- Cushion between a hard, arched cord plate and the back of a gloved hand. It is also the plate's only tie to the glove.
- Datum: axis of the plate's arch. The plate's underside has 77 mm radius.
- A recess in that underside takes the pad: 67 mm round the arch, 27 mm along the hand, floor at 78 mm radius. It lies in the middle of the plate, which measures 36.5 mm along the hand.
- A 19 mm webbing strap inside the glove overlaps the pad's rear 11 mm, and must be joined to it through the knit.
- In a full fist the cords turn down over the plate's front edge and press it on the hand with up to 120 N.
- The plate's rim must not touch the glove.
- Sweat and washing; 20 a year.

The pad must spread 120 N and hold stitches, so I choose neoprene sheet of 40 Shore A. It is cut flat and laid to the arch, since 2 mm sheet follows a 76 mm radius without forming.

It measures 66 x 31 mm and runs from 13 mm behind the plate's middle to the plate's front edge. The recess leaves it 0.5 mm of play at the rear and at both ends. The recess walls there and the plate's front edge locate it while the glue sets.

At 2 mm thick it fills the 1 mm recess and stands 1 mm proud, and that keeps the plate's rim off the glove while the hand is open. In a full fist a pad of 26 mm in the middle of the plate wouldn't be enough. Spread evenly, 120 N over 66 x 26 mm would be 70 kPa, but the load comes at the plate's front edge, 18 mm ahead of that pad's middle and 5 mm ahead of the pad itself. Even with the pad's rear held down by its stitches, its front edge would bear about 70 x (1 + 6 x 18 / 26) = 360 kPa. That would squeeze this rubber by about 0.45 mm there and let the rim down by 0.6 mm, and the soft hand can give the other 0.4 mm.

So the pad runs on to the plate's front edge, which puts rubber under the load. This comes 15.5 mm ahead of the longer pad's middle, and the pad's front edge bears about 59 x (1 + 6 x 15.5 / 31) = 236 kPa. That squeezes it by 0.3 mm and leaves 0.7 mm of the clearance. Along the front edge the pad lies between rim and glove, however far the hand gives. Where the plate's two ends reach past the pad, the soft hand has only the 0.7 mm to take up before it touches, and I can't rule that out in a hard fist.

The plate's ends are rounded, so the pad's front corners have a 3 mm radius; square ones would stick out past the rim.

The pad doesn't fit a closed recess of 27 mm. I ask the plate's designer to run the recess, at the same depth, from 13.5 mm behind the plate's middle out through the front edge. That leaves the plate 2 mm thick there, but only 3 - 1 - 1.5 = 0.5 mm at the very rim, since the edge of its back is rounded by 1.5 mm. The cords turn down over this thin rim, so its designer must check that it bears them.

The pad is first sewn through the knit to the webbing and then glued to the plate, since no needle passes the plate.

The model, in CadQuery:

```python
"""Plate pad. Its origin is the crown of the plate's back, 80 mm above the arch's axis; X runs along the hand, Z away from it."""

import math
import cadquery as cq

PLATE_R = 80
PLATE_T = 3
PAD_L, PAD_W, PAD_T, PAD_RECESS = 66, 31, 2, 1
PAD_REAR, PAD_CORNER = -13, 3  # from its rear edge it runs on to the plate's front edge, where the load comes down; its front corners keep within the plate's rounded ends
PAD_R = PLATE_R - PLATE_T + PAD_RECESS - PAD_T


def arc_strip(workplane, radius, thick, start, end):
    """A curved strip's outline about the origin; angles run from +Y toward +X."""
    at = lambda r, a: (r * math.sin(math.radians(a)), r * math.cos(math.radians(a)))
    mid = (start + end) / 2
    return (
        workplane.moveTo(*at(radius, start))
        .threePointArc(at(radius, mid), at(radius, end))
        .lineTo(*at(radius + thick, end))
        .threePointArc(at(radius + thick, mid), at(radius + thick, start))
        .close()
    )


play = 0.0

half = math.degrees((PAD_L / 2 + play) / (PAD_R + PAD_T / 2))
pad = (
    arc_strip(cq.Workplane("YZ", origin=(PAD_REAR - play, 0, -PLATE_R)), PAD_R, PAD_T, -half, half)
    .extrude(PAD_W + 2 * play)
    .faces(">X")
    .edges("%LINE")
    .fillet(PAD_CORNER)
)

result = pad
```
